- Closes one end of a V-shaped charcoal grill and sets the V's angle. 60,000 a year.
- Datum: the table and the grill's centre plane.
- Walls: lean 32° from upright each side; inner faces 9.7 mm out at 44 mm height. The rim is at 290 mm.
- It drops from above into a hollow 15.4 mm deep at each wall's end.
- The walls offer two upper edges a side to hold on to, outer corners at 69 mm out, 138 mm up and at 156 mm out, 277 mm up. Low down, a guide of 0.8 mm sheet has its lower edge 35 mm out and 93 mm up; its near face is 2.1 mm outward of the hollow's inner side.
- It keeps the walls from closing and from spreading, with up to 30 N either way.
- The grill is lifted by its two ends: 30 N each.
- Fitted and freed by hand, with 30 N at most.
- A charcoal pan, underside at 163 mm, ends just inside it and must not tip. Air enters here too.
- Heat and rain.

Shape does most of the work. A trapezoid fits the V, so the walls can't close while it stays down. Two hooks on each slanted edge drop over the walls' edges and stop them spreading.

Something still has to hold the plate down, both when the grill is lifted and when the walls push inward: a 32° taper doesn't lock by friction, and 30 N from each wall drives the plate up with as much as 2 × 30 × tan 32° = 37 N. Two barbs, 9 mm wide, are folded out at the foot and spring under the guides with 1 mm of play. The plate itself is the spring: pressing the foot in 3 mm frees it, which I expect to stay well under 30 N.

A wide slot at 151 mm height lets in air. Its metal isn't scrap but is turned in as a ledge, 100 mm wide and 10 mm long, 0.5 mm under the pan. A second slot sits lower.

The top is folded into a rim 14 mm deep, which leaves 0.7 mm of play front and back in the hollow. The grill is lifted by it, and the fingers pull on the lip's lower edge. Bare cut sheet there, 0.7 mm thick, can cut them, so the lip ends in a flat hem, 4 mm turned up on its inside, which gives them a round edge 1.6 mm thick. The hem stops 4 mm short of the lip's ends, whose rounded corners stand in the hollow, away from the fingers.

It is 304 sheet, 0.7 mm, from a progressive die.

CAD program (FreeCAD, mm):

```python
"""End plate. Its foot is its spring: the barbs hold the plate down until the foot is pressed in.

x runs across from the grill's centre plane, y is the height over the table, z points out of the grill from the plate's inner face.
The wall has its own y, up its slope from the hinge axis, and z, square to the slope and outward: PIVOT_Y, GUIDE_Y, TONGUE_TOP, HOOK_Z and BARB_Z are in these.
"""

import FreeCAD as App
import Part
from FreeCAD import Vector
from math import cos, radians, sin, tan

LENGTH, HEIGHT = 455, 290
LEAN = 32
T, R, TIGHT_R = 0.8, 1.5, 0.8  # the walls' sheet, inside bend radii
RELIEF = 1.5  # width of the cut beside a tab or flange
HINGE_H = 44  # hinge axis over the floor
INNER = 8.2  # from the hinge axis square to a wall's inner face
STILE_W = 17
PIVOT_Y = 124
EAR = 8
GUIDE_Y = 71
GUIDE_W = 22
TONGUE_TOP = 280
TONGUE_W = 8
END_HALF, END_LOW, END_LIP = 162, 78, 10
HEM_L, HEM_GAP, HEM_INSET = 4, 0.2, 4  # the lip's edge, turned up inside to spare the fingers; it stops short of the lip's rounded corners
END_T, END_PLAY = 0.7, 0.7
SLOT_LOW, SLOT_L, SLOT_R = 151, 116, 3
LOW_SLOT = (88, 50, 6)  # height, length, width
LEDGE_W, LEDGE_L = 100, 10  # the metal of the upper slot, turned in under the charcoal plate
HOOK_Z, HOOK_SLOT, HOOK_FACE, HOOK_LEAD = 16.5, 2, 4, 3.5  # the hooks bear on the walls and keep them from spreading
BARB_Z = 6.3
BARB_W = 9
BARB_H = 4
BARB_PLAY = 1
BED_H = 163
SIN, COS, TAN = (f(radians(LEAN)) for f in (sin, cos, tan))


def slope(height, z):
    """The wall's y at which its plane z reaches a height over the floor."""
    return (height - HINGE_H + z * SIN) / COS


def across(y, z):
    """A point of the wall in end view: distance from the centre plane, and height."""
    return y * SIN + z * COS, HINGE_H + y * COS - z * SIN


def half_width(height, z=INNER):
    """How far the wall's plane z is from the centre plane at a height."""
    return across(slope(height, z), z)[0]


def on_wall(x, z):
    """The point of the wall's plane z that lies x from the centre plane, in end view."""
    return x, HINGE_H + (x - z / COS) / TAN


def setback(angle, t=T, radius=R):
    """From the corner of a bend's middle line to the start of its radius."""
    return (radius + t / 2) * tan(radians(abs(angle) / 2))


def mirrored(half):
    """A whole outline from its +x half."""
    return half + [(-x, *rest) for x, *rest in reversed(half)]


HALF = LENGTH / 2
OUTER = INNER + T
STILE_X = HALF - STILE_W
APRON_TOP = PIVOT_Y - EAR
END_X = STILE_X + T + END_PLAY
END_RIM, END_NECK, END_MID = HALF - T - END_PLAY - END_X, HEIGHT - END_T - R - 1, END_T / 2
END_SECTION = [
    (END_NECK, 0), (HEIGHT, 0, R + END_T), (HEIGHT, END_RIM, R + END_T), (HEIGHT - END_LIP, END_RIM),
    (HEIGHT - END_LIP, END_RIM - END_T), (HEIGHT - END_T, END_RIM - END_T, R), (HEIGHT - END_T, END_T, R), (END_NECK, END_T),
]
LIP_LOW, HEM_MID = HEIGHT - END_LIP, END_RIM - END_T - HEM_GAP / 2  # the hem's fold starts at the lip's lower edge
HEM_IN, HEM_OUT = HEM_GAP / 2, HEM_GAP / 2 + END_T  # radii of the fold
LEDGE_H = BED_H - 0.5 - END_MID
LEDGE_ROOT = LEDGE_H + setback(90, END_T) + 0.5
LEDGE_SECTION = [
    (LEDGE_ROOT, END_T), (LEDGE_H - END_MID, END_T, R + END_T), (LEDGE_H - END_MID, -LEDGE_L),
    (LEDGE_H + END_MID, -LEDGE_L), (LEDGE_H + END_MID, 0, R), (LEDGE_ROOT, 0),
]
SLOT = [(SLOT_L / 2, SLOT_LOW, SLOT_R), (SLOT_L / 2, LEDGE_H, SLOT_R), (LEDGE_W / 2 + RELIEF, LEDGE_H, 1), (LEDGE_W / 2 + RELIEF, LEDGE_ROOT, 0.5)]
BARB_TOP, BARB_ROOT = GUIDE_Y - GUIDE_W / 2 - BARB_PLAY, BARB_Z - setback(90, END_T, TIGHT_R) - 0.5
BARB_SECTION = [
    (BARB_ROOT, 0), (BARB_Z + END_MID, 0, TIGHT_R + END_T), (BARB_Z + END_MID, BARB_H),
    (BARB_Z - END_MID, BARB_H), (BARB_Z - END_MID, END_T, TIGHT_R), (BARB_ROOT, END_T),
]
BARB_AT, END_FOOT = across(BARB_TOP - BARB_W / 2, 0), (half_width(END_LOW, BARB_ROOT), END_LOW, 4)


def end_edge():
    """The slanted edge of an end plate, from the barb up, with hooks that draw in the wall's apron and tongue."""
    corners = [(*across(BARB_TOP + RELIEF, BARB_ROOT), 0.7), (*across(BARB_TOP + RELIEF, INNER), 1)]
    for y in (APRON_TOP, TONGUE_TOP):
        x, h = across(y, OUTER)
        if y == TONGUE_TOP:  # room to lift past the tongue
            clear = across(y - TONGUE_W, INNER)[0] - 1
            corners += [(*on_wall(clear, HOOK_Z), 2), (*on_wall(clear, INNER), 1)]
        corners += [(*on_wall(x - HOOK_SLOT, INNER), 1), (x - HOOK_SLOT, h + 2, 0.8), (x, h + 2, 0.8),
                    (x, h - HOOK_FACE, 2), (*on_wall(x + HOOK_LEAD, HOOK_Z), 1)]
    return corners + [(*on_wall(END_HALF, HOOK_Z), 2)]


def rounded(corners):
    """A face from its corners: (x, y) or (x, y, radius)."""
    points = [Vector(c[0], c[1], 0) for c in corners]
    turns = []
    for i, corner in enumerate(points):
        if len(corners[i]) == 2:
            turns.append([corner])
            continue
        r = corners[i][2]
        back = (points[i - 1] - corner).normalize()
        ahead = (points[(i + 1) % len(points)] - corner).normalize()
        half_angle = back.getAngle(ahead) / 2
        reach = r / tan(half_angle)
        middle = corner + (back + ahead).normalize() * (r / sin(half_angle) - r)
        turns.append([corner + back * reach, middle, corner + ahead * reach])
    edges = []
    for turn, following in zip(turns, turns[1:] + turns[:1]):
        if len(turn) == 3:
            edges.append(Part.Arc(*turn).toShape())
        edges.append(Part.makeLine(turn[-1], following[0]))
    return Part.Face(Part.Wire(edges))


def strip(section, width, free, radius):
    """A bent strip, centred on x, from its section in y and z; the corners of its edge furthest toward free are rounded."""
    solid = section.extrude(Vector(0, 0, width))
    solid.Placement = App.Placement(Vector(-width / 2, 0, 0), App.Rotation(Vector(1, 1, 1), 120))
    ends = [e for e in solid.Edges if abs(e.CenterOfMass.x) > width / 2 - 0.01]
    ends.sort(key=lambda e: e.CenterOfMass.dot(free))
    return solid.makeFillet(radius, ends[-2:])


barb = strip(rounded(BARB_SECTION), BARB_W, Vector(0, 0, 1), 1)
barbs = [
    barb.rotated(Vector(0, 0, 0), Vector(0, 0, 1), -side * (90 + LEAN))
    .translated(Vector(side * BARB_AT[0], BARB_AT[1], 0))
    for side in (1, -1)
]
rim = strip(rounded(END_SECTION), 2 * END_HALF, Vector(0, -1, 0), 3)

hem_outside = Part.Arc(
    Vector(LIP_LOW, HEM_MID + HEM_OUT, 0),
    Vector(LIP_LOW - HEM_OUT, HEM_MID, 0),
    Vector(LIP_LOW, HEM_MID - HEM_OUT, 0),
).toShape()
hem_flat = Part.makePolygon([
    Vector(LIP_LOW, HEM_MID - HEM_OUT, 0),
    Vector(LIP_LOW + HEM_L, HEM_MID - HEM_OUT, 0),
    Vector(LIP_LOW + HEM_L, HEM_MID - HEM_IN, 0),
    Vector(LIP_LOW, HEM_MID - HEM_IN, 0),
])
hem_inside = Part.Arc(
    Vector(LIP_LOW, HEM_MID - HEM_IN, 0),
    Vector(LIP_LOW - HEM_IN, HEM_MID, 0),
    Vector(LIP_LOW, HEM_MID + HEM_IN, 0),
).toShape()
hem_root = Part.makeLine(Vector(LIP_LOW, HEM_MID + HEM_IN, 0), Vector(LIP_LOW, HEM_MID + HEM_OUT, 0))
hem_section = Part.Face(Part.Wire([hem_outside, *hem_flat.Edges, hem_inside, hem_root]))
hem = strip(hem_section, 2 * (END_HALF - HEM_INSET), Vector(0, 1, 0), 2)

ledge = strip(rounded(LEDGE_SECTION), LEDGE_W, Vector(0, 0, -1), 2)

thickness = Vector(0, 0, END_T)
slot = rounded(mirrored(SLOT)).extrude(thickness)
low_h, low_l, low_w = LOW_SLOT
low_slot = rounded(mirrored([
    (low_l / 2, low_h - low_w / 2, 1.5), (low_l / 2, low_h + low_w / 2, 1.5),
])).extrude(thickness)

plate = rounded(mirrored([END_FOOT, *end_edge(), (END_HALF, END_NECK)])).extrude(thickness)
plate = plate.cut(slot).cut(low_slot)
plate = plate.multiFuse([rim, hem, ledge, *barbs])

result = plate.removeSplitter()
Part.show(result)
```
